- The cushion inside the backrest of a weight bench, between a plywood board and a stretched vinyl cover.
- Datum: the board's hip edge, on its centre-line. The board is 720 mm long. It is 212 mm wide at the hips, 328 mm at 186 mm, and 248 mm from 344 mm to the head. Its corner radii are 55 mm at the hips, 100 mm at the waist (344 mm) and 114 mm at the head.
- The foam is glued to the board and ends flush with its edge.
- Four T-nuts at 51 and 621 mm, 58 mm either side of centre, have 22 mm flanges that stand 1.5 mm above the board.
- Load: up to 2,670 N from a lifter's back, mostly at the shoulders.
- The lifter's arms move past the edges.
- 20,000 a year.

A lifter should feel neither the board nor its hardware. The foam is 42 mm thick over the whole board and follows its outline, so the cover pulls smoothly over both.

The upper edge is rounded by 12 mm. That takes the hard line away from the upper arms and keeps the stretched vinyl from creasing or wearing at a sharp corner.

Four shallow recesses in the underside, 26 mm across and 4 mm deep, clear the T-nuts' flanges. Without them the foam would ride up there and the glue would not hold around them.

At this volume I mould the foam to shape. Outline, rounded edge and recesses then come out of one tool, where cut slab would need trimming by hand. The recesses narrow upward, so the piece lifts off cleanly.

The model, in OpenSCAD:

```openscad
/*
Backrest foam.

x runs from the backrest's pivot, 69 mm before the board's hip edge.
z runs up from the underside of the cloth below the board, 13 mm under the foam.
*/

$fn = 96;
ARC_STEP = 1.5;   // degrees per facet of the outline's large arcs
EDGE_STEPS = 16;  // facets across the rounded top edge
eps = 0.01;

BEAM = [50, 50, 2];
BACK_RAIL = [25, 25, 3];
SEAT_RAIL = [25, 13, 1.5];
THICK = 4;
FRAME_PLAY = 1;
WASHER_12 = [13, 24, 2.5];  // ISO 7089: bore, outside, thickness
BACK_SCREWS = [120, 690];
PAD_T = 56;
BOARD_T = 12;
CLOTH = 1;
BACK_EDGE = 12;
BACK_START = 69;
BACK_OUTLINE = [[BACK_START, 106], [255, 164], [413, 124], [789, 124]];  // [from the pivot, half width]
SIDES = [-1, 1];
SEAT_RAIL_Y = BEAM[1] / 2 + THICK + FRAME_PLAY + SEAT_RAIL[1] / 2;
BACK_RAIL_Y = SEAT_RAIL_Y + SEAT_RAIL[1] / 2 + WASHER_12[2] + BACK_RAIL[1] / 2;
BACK_HOLES = [for (x = BACK_SCREWS, s = SIDES) [x, s * BACK_RAIL_Y]];

hip = BACK_OUTLINE[0];
bulge = BACK_OUTLINE[1];
waist = BACK_OUTLINE[2];
head = BACK_OUTLINE[3];

// the foam lies on the board
foam_z = CLOTH + BOARD_T;
foam_top = PAD_T - CLOTH;

// corners at the waist, the hip and the head
WAIST_R = 100;
HIP_R = 55;
HEAD_R = 114;

// centre of the circle through three points
function circle_centre(a, b, c) =
    let (u = b - a, v = c - a, uu = u * u, vv = v * v)
    a + [v.y * uu - u.y * vv, u.x * vv - v.x * uu] / (2 * cross(u, v));

bulge_c = circle_centre(hip, bulge, waist);
bulge_r = norm(bulge - bulge_c);

// each corner's arc is tangent to the bulge or to the straight edges
hip_cx = hip.x + HIP_R;
hip_c = [hip_cx, bulge_c.y + sqrt(pow(bulge_r - HIP_R, 2) - pow(hip_cx - bulge_c.x, 2))];
waist_cy = waist.y + WAIST_R;
waist_c = [bulge_c.x + sqrt(pow(bulge_r + WAIST_R, 2) - pow(waist_cy - bulge_c.y, 2)), waist_cy];
head_c = head - [HEAD_R, HEAD_R];

// directions from the bulge's centre to its two ends
hip_a = atan2(hip_c.y - bulge_c.y, hip_c.x - bulge_c.x);
waist_a = atan2(waist_c.y - bulge_c.y, waist_c.x - bulge_c.x);

// a0 and a1 are the directions of the outward normal; r < 0 makes a hollow arc
function arc(c, r, a0, a1, skip = 0) =
    let (n = ceil(abs(a1 - a0) / ARC_STEP))
    [for (i = [skip : n - skip]) let (a = a0 + (a1 - a0) * i / n) c + r * [cos(a), sin(a)]];

// left half of the outline, from hip to head, moved inwards by inset
function half_outline(inset) = concat(
    arc(hip_c, HIP_R - inset, 180, hip_a),
    arc(bulge_c, bulge_r - inset, hip_a, waist_a, skip = 1),
    arc(waist_c, -WAIST_R - inset, waist_a, 90),
    arc(head_c, HEAD_R - inset, 90, 0)
);

function outline(inset) =
    let (half = half_outline(inset))
    concat(half, [for (i = [len(half) - 1 : -1 : 0]) [half[i].x, -half[i].y]]);

module foam() {
    // [inset, z] from the underside up over the rounded edge
    layers = concat(
        [[0, foam_z]],
        [for (i = [0 : EDGE_STEPS]) let (a = 90 * i / EDGE_STEPS)
            [BACK_EDGE * (1 - cos(a)), foam_top - BACK_EDGE * (1 - sin(a))]]
    );
    n = len(outline(0));
    last = len(layers) - 1;

    polyhedron(
        points = [for (l = layers) for (p = outline(l[0])) [p.x, p.y, l[1]]],
        faces = concat(
            [[for (i = [n - 1 : -1 : 0]) i]],
            [for (k = [0 : last - 1]) for (i = [0 : n - 1])
                let (j = (i + 1) % n, lo = k * n, hi = lo + n)
                each [[lo + i, lo + j, hi + j], [lo + i, hi + j, hi + i]]],
            [[for (i = [0 : n - 1]) last * n + i]]
        ),
        convexity = 4
    );
}

// hollows over the screws
module hollow(r1 = 13, r2 = 12, h = 4) {
    translate([0, 0, -eps])
        cylinder(h = h + eps, r1 = r1 + eps * (r1 - r2) / h, r2 = r2);
}

difference() {
    foam();
    for (p = BACK_HOLES)
        translate([p.x, p.y, foam_z])
            hollow();
}
```
